This part slides in a press's upper turret, guides a punch and clamps the sheet with its lower face. Heights are in mm above that face.

- Turret: 26 bore; keyway 5 wide, floor 10.5 from the axis, up to 61. A lifter carries a 35.5 flange from 110 to 115.
- Punch: 15.875 trunk from 29 to 107, moving down by up to 13. Its 4.6 point starts at 1 and thickens above 19.5.
- Opposite the keyway the trunk carries a key, 3.8 wide and 5 tall, centred at 91 and reaching 9.3 from the axis. It enters from the top.
- A 19.8 plug, 8 long, sits in the top. Its 1.8 O-ring, on a 17 groove floor, needs 10 to 30% squeeze.

Clamping force reaches 1.5 kN at a normal hit, up to 600 times a minute, and 2.1 kN at 13 mm of travel. Oil mist arrives round the trunk and must also reach the outside. We need 4,000 a year.

Long sliding contact under fast hits calls for hardened 42CrMo4, turned from bar, then ground outside and honed inside.

- The body is 25.98 mm. A relief under the flange lets the grinding wheel run out.
- The 15.9 mm bore runs down to 4.5 mm. The trunk's front stops at 16 mm, so the hone's run-out is never used.
- A 4 mm stripper closes the bore. Its 4.8 mm opening has four notches for the mist.
- The 20 mm socket squeezes the O-ring by 0.3 mm, 17%. Its conical floor leads the trunk in.
- The key slot is 4 mm wide and runs from 71 to 95 mm, through the wall. An inner groove, 9.7 mm from the axis, brings the key down from the top and runs out into the slot.
- The keyway leaves 2.55 mm of wall, so its root is rounded. A 2.5 mm vent feeds it with mist, and it crosses the lower of two outside oil grooves.

CAD program (build123d, mm):

```python
"""Guide."""

from build123d import *

POINT_D = 4.6
EDGE = 0.4  # broken edges
GUIDE_D, GUIDE_L, NOSE_R = 25.98, 115, 1
FLANGE_D, FLANGE_T = 35.5, 5
FLANGE_Z = GUIDE_L - FLANGE_T
OIL_GROOVES_Z, GROOVE_R, GROOVE_DEPTH = (32, 66), 2, 0.8
RELIEF_L, RELIEF_DEPTH = 4, 0.5  # grinding relief under the flange; its radius stays inside the body's diameter
KEYWAY_W, KEYWAY_L, KEYWAY_FLOOR = 5, 61, 10.5
KEYWAY_CHAMFER, KEYWAY_LEAD, KEYWAY_ROOT_R = 0.9, 1, 0.5
VENT_D, VENT_Z = 2.5, 6
STRIPPER_D = POINT_D + 0.2
STRIPPER_T = 4
NOTCH_D = 1  # four air notches in the stripper opening
DRILLED_D, BORE_D = 15.5, 15.9
BORE_Z = STRIPPER_T + 0.5  # reamer and hone run out at the stripper, far below the trunk's travel
SOCKET_D, SOCKET_DEPTH, SOCKET_LEAD = 20, 9, (0.6, 1.5)  # takes the plug
SLOT_W, SLOT_L, SLOT_Z, SLOT_CHAMFER, SLOT_FLOOR = 4, 24, 83, 0.5, 9.7  # key slot and the groove that leads to it
UP = (Align.CENTER, Align.CENTER, Align.MIN)
DOWN = (Align.CENTER, Align.CENTER, Align.MAX)


def rims(body, d):
    """The circular edges of one diameter, lowest first."""
    return body.edges().filter_by(GeomType.CIRCLE).filter_by(lambda e: abs(2 * e.radius - d) < 1e-3).sort_by(Axis.Z)


def stripper_opening():
    with BuildSketch() as opening:
        Circle(STRIPPER_D / 2)
        with PolarLocations(STRIPPER_D / 2, 4):
            Circle(NOTCH_D / 2)
    return opening.sketch


neck = GUIDE_D / 2 - RELIEF_DEPTH
with BuildPart() as guide:
    with BuildSketch(Plane.XZ):
        with BuildLine():
            relief = RadiusArc((neck, FLANGE_Z - RELIEF_DEPTH), (GUIDE_D / 2, FLANGE_Z), RELIEF_DEPTH)
            Polyline(relief @ 1, (FLANGE_D / 2, FLANGE_Z), (FLANGE_D / 2, GUIDE_L), (0, GUIDE_L), (0, 0), (GUIDE_D / 2, 0),
                     (GUIDE_D / 2, FLANGE_Z - RELIEF_L), (neck, FLANGE_Z - RELIEF_L + RELIEF_DEPTH), relief @ 0)
        make_face()
    revolve(axis=Axis.Z)
    fillet(rims(guide, GUIDE_D)[0], NOSE_R)
    chamfer(rims(guide, FLANGE_D), EDGE)
    with Locations(*[(0, 0, z) for z in OIL_GROOVES_Z]):
        Torus(GUIDE_D / 2 + GROOVE_R - GROOVE_DEPTH, GROOVE_R, mode=Mode.SUBTRACT)
    # Bore, closed by the stripper face; the socket's conical floor leads the trunk in
    with Locations((0, 0, GUIDE_L)):
        Hole(DRILLED_D / 2, GUIDE_L - STRIPPER_T)
        CounterBoreHole(BORE_D / 2, SOCKET_D / 2, SOCKET_DEPTH, GUIDE_L - BORE_Z)
        Cone(SOCKET_D / 2, SOCKET_D / 2 + SOCKET_LEAD[0], SOCKET_LEAD[1], align=DOWN, mode=Mode.SUBTRACT)
    with Locations((0, 0, GUIDE_L - SOCKET_DEPTH)):
        Cone(0, SOCKET_D / 2, SOCKET_D / 2, align=DOWN, mode=Mode.SUBTRACT)
    extrude(stripper_opening(), STRIPPER_T, mode=Mode.SUBTRACT)
    # Chamfered keyway with a lead-in, and the vent in its floor
    with BuildSketch(Plane.YZ.offset(KEYWAY_FLOOR)):
        SlotOverall(2 * KEYWAY_L, KEYWAY_W, rotation=90)
        Trapezoid(KEYWAY_W + 2 * KEYWAY_LEAD, KEYWAY_LEAD, 45, align=(Align.CENTER, Align.MIN))
    extrude(amount=GUIDE_D / 2, mode=Mode.SUBTRACT)
    floor = guide.faces().filter_by(Plane.YZ).sort_by(Axis.X)[-1]
    fillet(floor.edges().sort_by(Axis.Z)[1:], KEYWAY_ROOT_R)
    with BuildSketch(Plane.YZ.offset(GUIDE_D / 2)):
        SlotOverall(2 * (KEYWAY_L + KEYWAY_CHAMFER), KEYWAY_W + 2 * KEYWAY_CHAMFER, rotation=90)
    extrude(amount=-2 * KEYWAY_CHAMFER, taper=45, mode=Mode.SUBTRACT)
    with BuildSketch(Plane.YZ), Locations((0, VENT_Z)):
        Circle(VENT_D / 2)
    extrude(amount=GUIDE_D / 2, mode=Mode.SUBTRACT)
    # Chamfered slot for the punch key, and the groove from the socket down to it
    with BuildSketch(Plane.YZ), Locations((0, SLOT_Z)):
        SlotOverall(SLOT_L, SLOT_W, rotation=90)
    extrude(amount=-GUIDE_D, mode=Mode.SUBTRACT)
    with BuildSketch(Plane.YZ.offset(-GUIDE_D / 2)), Locations((0, SLOT_Z)):
        SlotOverall(SLOT_L + 2 * SLOT_CHAMFER, SLOT_W + 2 * SLOT_CHAMFER, rotation=90)
    extrude(amount=2 * SLOT_CHAMFER, taper=45, mode=Mode.SUBTRACT)
    with Locations((-SLOT_FLOOR / 2, 0, SLOT_Z)):
        Box(SLOT_FLOOR, SLOT_W, GUIDE_L - SLOT_Z, align=UP, mode=Mode.SUBTRACT)

result = guide.part
```
